One wheel design has to serve all four corners of a tracked pool robot: 12,000 a year. Positions are distances from the robot's middle plane, along the wheel's axis.

- Track: H-profile belt, 12.7 pitch, 38.1 wide, centred at 211. Belt length and axle spacing call for 32 teeth. A guide 4 high and 6 wide runs along the belt's middle.
- Axle: fixed. Two flanged bushes, 18 across and 10 long, press in from 194 and from 259.
- Drive, front wheels only: an 18-tooth pinion, module 1.5, 20°, on a centre 36 from the axle, between 194.1 and 209.
- An arm swings on the hub at 25 across, from 240.3 to 250. A gear sits on the hub from 250.5 to 259, over two flats 22 apart.

Peak torque 6 N m; the track pulls with 250 N. It runs in chlorinated water with grit, without grease.

Belt wheel, ring gear and hub could be three parts, but all turn together, so they are one moulding. Acetal suits teeth that run wet without grease, and it hardly swells. Chlorine slowly attacks its surface, though, so it must be a copolymer grade that its maker rates for pool water.

- **Drive:** a centre distance of 36 with an 18-tooth pinion asks for an internal ring of 36 × 2 / 1.5 + 18 = 66 teeth. At 6 N m the teeth carry 6 / 0.0495 = 121 N over 14.9 of width, about 8 N/mm. Rear wheels have the ring too, so one mould makes all four.
- **Rim:** 32 grooves for the belt. A groove 4.5 deep round the middle takes the guide, so no outer flange is needed.
- **Web:** 3 thick and under the belt's middle. The ring gear lies on its inner side, and eight ribs brace the outer side.
- **Hub:** it runs out to 259 for the arm and the gear's flats. Eight low ribs stiffen it from the web to the arm.

The rim is hollowed behind the teeth to keep its walls even.

The model, in CadQuery:

```python
"""Wheel."""

import math
import cadquery as cq

DRAFT = 1.0
DEEP_DRAFT = 0.6
SKIN = 3.0
SKIN_FILLET = SKIN / 2
SIDES = (-1, 1)
WHEEL_TEETH = 32
WHEEL_R, WHEEL_GROOVE = 64, (3.05, 4.2, 6.4)  # ISO 5294: the belt's cords lie 0.69 outside this radius
GUIDE_GROOVE = (4.5, 3.3, 6.6)
WHEEL_IN = 194
WHEEL_WEB = 209.5
WHEEL_OUT = 229
HUB_OUT = 259
HUB_D, HUB_FLATS, WHEEL_MIDDLE = 25, 22, WHEEL_WEB + 1.5
BUSH_D = 18
MODULE, BACKLASH = 1.5, 0.25
RING_TEETH = 66
RING_ROOT, RING_WALL = MODULE * (RING_TEETH / 2 + 1.25), 2.6
ARM_COLLAR, GEAR_IN = 240.3, 251


def slope(degrees):
    return math.tan(math.radians(degrees))


def polar(radius, degrees):
    return radius * math.cos(math.radians(degrees)), radius * math.sin(math.radians(degrees))


def outline(corners, height, grow=0.0):
    """A closed wire at height through corners (u, v) that run counter-clockwise, moved outward by grow."""
    spots, points = [cq.Vector(u, v, height) for u, v in corners], []
    for k, spot in enumerate(spots):
        a, b = (spot - spots[k - 1]).normalized(), (spots[(k + 1) % len(spots)] - spot).normalized()
        turn = math.atan2(a.cross(b).z, a.dot(b))
        mitre = cq.Vector(a.y + b.y, -a.x - b.x, 0).normalized()
        points.append(spot + mitre * (grow / math.cos(turn / 2)))
    return cq.Wire.makePolygon(points, close=True)


def oblong(u0, u1, v0, v1):
    u0, u1, v0, v1 = *sorted((u0, u1)), *sorted((v0, v1))
    return [(u0, v0), (u1, v0), (u1, v1), (u0, v1)]


def stack(corners, levels):
    """The outline lofted through levels (height, growth)."""
    return cq.Solid.makeLoft([outline(corners, height, grow) for height, grow in levels], True)


def slab(corners, start, end, draft):
    """The outline extruded from start to end; it narrows by draft on the way."""
    return stack(corners, [(start, 0), (end, -slope(draft) * abs(end - start))])


def peg(d, start, end, draft=0.0):
    """A round boss or pin, d across at its end and wider by draft toward its start."""
    foot, way = cq.Vector(0, 0, start), cq.Vector(0, 0, math.copysign(1, end - start))
    length = abs(end - start)
    if draft:
        return cq.Solid.makeCone(d / 2 + length * slope(draft), d / 2, length, foot, way)
    return cq.Solid.makeCylinder(d / 2, length, foot, way)


def turned(profile):
    """The profile (radius, height) revolved about z."""
    return cq.Workplane("XZ").polyline(profile).close().revolve(360, (0, 0, 0), (0, 1, 0))


def teeth(count, height, tip=1.0, root=1.25, thin=BACKLASH / 2, grow=0.0):
    """The outline of an involute spur gear of 20 degrees at height, with a tooth on +x."""
    pitch = MODULE * count / 2
    base, high, low = pitch * math.cos(math.radians(20)), pitch + tip * MODULE + grow, pitch - root * MODULE + grow
    involute = lambda r: math.sqrt(max(r * r / base / base - 1, 0)) - math.acos(min(base / r, 1))
    half = lambda r: math.degrees((math.pi * MODULE / 4 - thin / 2 + grow) / pitch + involute(pitch) - involute(r))
    gear = cq.Workplane("XY", origin=(0, 0, height)).moveTo(*polar(low, -half(low)))
    for k in range(count):
        at = 360 * k / count
        if k:
            gear = gear.lineTo(*polar(low, at - half(low)))
        gear = (
            gear.threePointArc(polar(pitch, at - half(pitch)), polar(high, at - half(high)))
            .lineTo(*polar(high, at + half(high)))
            .threePointArc(polar(pitch, at + half(pitch)), polar(low, at + half(low)))
        )
    return gear.close().val()


def belt_tooth(land_r, height, tip, root):
    """A tooth that points inward from the radius land_r, as corners (radius, along the rim)."""
    return [(land_r, -root / 2), (land_r - height, -tip / 2), (land_r - height, tip / 2), (land_r, root / 2)]


def turn(u, v, degrees):
    c, s = polar(1, degrees)
    return u * c - v * s, u * s + v * c


def guide_groove(reach=WHEEL_R + 1):
    """The groove round the wheel for the belt's guide, out to the radius reach."""
    corners = [(r, WHEEL_MIDDLE + z) for r, z in belt_tooth(WHEEL_R, *GUIDE_GROOVE)]
    return turned([*corners, (reach, corners[-1][1]), (reach, corners[0][1])])


middle, web_out = WHEEL_MIDDLE, 2 * WHEEL_MIDDLE - WHEEL_WEB
rim_r, hub_r, bore_r, solid = WHEEL_R - GUIDE_GROOVE[0] - 1.5, HUB_D / 2, BUSH_D / 2, GUIDE_GROOVE[2] / 2 + 1.5
groove, hollow = belt_tooth(WHEEL_R - 0.1, WHEEL_GROOVE[0] - 0.1, *WHEEL_GROOVE[1:]), belt_tooth(rim_r, -3.3, 1.8, 4)
outside, inside = (
    [turn(u, v, 360 * (k + shift) / WHEEL_TEETH) for k in range(WHEEL_TEETH) for u, v in tooth]
    for tooth, shift in ((groove, 0), (hollow, 0.5))
)
ring_r = RING_ROOT + RING_WALL

hub = turned([
    (bore_r + 0.5, WHEEL_IN), (hub_r, WHEEL_IN), (hub_r + 0.2, WHEEL_WEB), (hub_r + 0.3, web_out), (hub_r - 0.15, HUB_OUT),
    (bore_r + 0.5, HUB_OUT), (bore_r, HUB_OUT - 0.5), (bore_r - 0.48, middle), (bore_r - 0.17, middle), (bore_r, WHEEL_IN + 0.5),
])
for side in SIDES:
    hub = hub.cut(slab(oblong(-hub_r, hub_r, side * HUB_FLATS / 2, side * HUB_D), GEAR_IN - 0.5, HUB_OUT, -DEEP_DRAFT))

ring_gear = cq.Workplane(obj=peg(2 * ring_r - 0.4, WHEEL_WEB, WHEEL_IN, 0.75)).cut(
    cq.Solid.makeLoft(
        [teeth(RING_TEETH, z, 1.25, 0.9, -BACKLASH / 2, grow) for z, grow in ((WHEEL_IN, 0.15), (WHEEL_WEB, 0))], True
    )
)

wheel = cq.Workplane(obj=stack(outside, [(WHEEL_IN, -0.18), (middle, 0), (WHEEL_OUT, -0.18)]))
for face, web, way in ((WHEEL_IN, WHEEL_WEB, -1), (WHEEL_OUT, web_out, 1)):
    wheel = wheel.cut(slab(inside, face, middle + way * solid, DEEP_DRAFT))
    wheel = wheel.cut(peg(2 * rim_r - 1.6, middle + way * (solid + 1), web, DRAFT))
wheel = wheel.cut(guide_groove()).cut(peg(HUB_D - 3, WHEEL_IN, WHEEL_OUT))
wheel = wheel.union(hub).union(ring_gear)

# the full circles where the hub, the ring gear and the rim meet the web
wheel = (
    wheel.edges("%CIRCLE")
    .filter(lambda edge: WHEEL_WEB - 0.1 < edge.Center().z < web_out + 0.1)
    .filter(lambda edge: 2 * math.pi * hub_r < edge.Length() < 2 * math.pi * rim_r)
    .fillet(SKIN_FILLET)
)

rib = cq.Workplane(obj=slab(oblong(hub_r - 1, rim_r + 0.5, -1.1, 1.1), web_out, WHEEL_OUT - 4, DRAFT)).union(
    slab(oblong(hub_r - 1.5, hub_r + 4, -1.3, 1.3), web_out, ARM_COLLAR - 0.3, DEEP_DRAFT)
)
for k in range(8):
    wheel = wheel.union(rib.rotate((0, 0, 0), (0, 0, 1), 45 * k))

result = wheel
```
